Each of a gimbal's three motor housings has an open end, with a circuit board or live wiring just inside. Close it neatly, with no visible fixings.

The housing is 39 mm in diameter; its rim is the datum. The board is 28 mm across. At four quarter turns there is an opening 4.6 mm wide, from 15.25 to 16.83 mm radius, that leads past a ledge. The ledge's far side is 6 mm below the rim, with 0.7 mm of free room outward behind it and 3 mm further down. The motor on that side has a 15 mm radius.

Nothing pushes on the cap except fingers. Make 150,000 a year.

With ledges already in the housing, the cap can hold itself. It is one PC-ABS moulding: a 1.2 mm disc, flush with the 39 mm housing and rounded at its edge, with four hooks underneath.

Each hook is 4 mm wide and 1.1 mm thick, and stands between 15.7 and 16.8 mm radius, clear of board and motor. Its barb sits 6 mm down and reaches 0.45 mm outward, to catch behind the ledge. Going in, the hook bends about 0.42 mm, and the opening leaves 0.45 mm for that. The strain is 1.5 × 1.1 × 0.42 / 6² = 1.9 %, which PC-ABS stands for a cap that is fitted once.

Below the barb the hook tapers to 7.6 mm, so it finds the opening and pushes in by hand. The mould needs a slide at each hook to free the barb.

The part in CadQuery (millimetres):

```python
"""Motor cap. Four hooks snap behind the housing's ledges."""

import cadquery as cq

CUP_R = 19.5
CAP_T = 1.2
CATCH_R = 16.8
CATCH = 0.45
CATCH_W = 4
CATCH_L = 6
HOOK_L = 7.6
HOOK_T = 1.1

cap = cq.Workplane("XY").circle(CUP_R).extrude(CAP_T).faces(">Z").edges().fillet(1)

hook = (
    cq.Workplane("XZ")
    .polyline(
        [
            (CATCH_R - HOOK_T, 0),
            (CATCH_R, 0),
            (CATCH_R, -CATCH_L),
            (CATCH_R + CATCH, -CATCH_L),
            (CATCH_R + CATCH, -CATCH_L - 0.4),
            (CATCH_R, -HOOK_L),
            (CATCH_R - HOOK_T + 0.1, -HOOK_L),
        ]
    )
    .close()
    .extrude(CATCH_W / 2, both=True)
)

for angle in (0, 90, 180, 270):
    cap = cap.union(hook.rotate((0, 0, 0), (0, 0, 1), angle))

result = cap
```
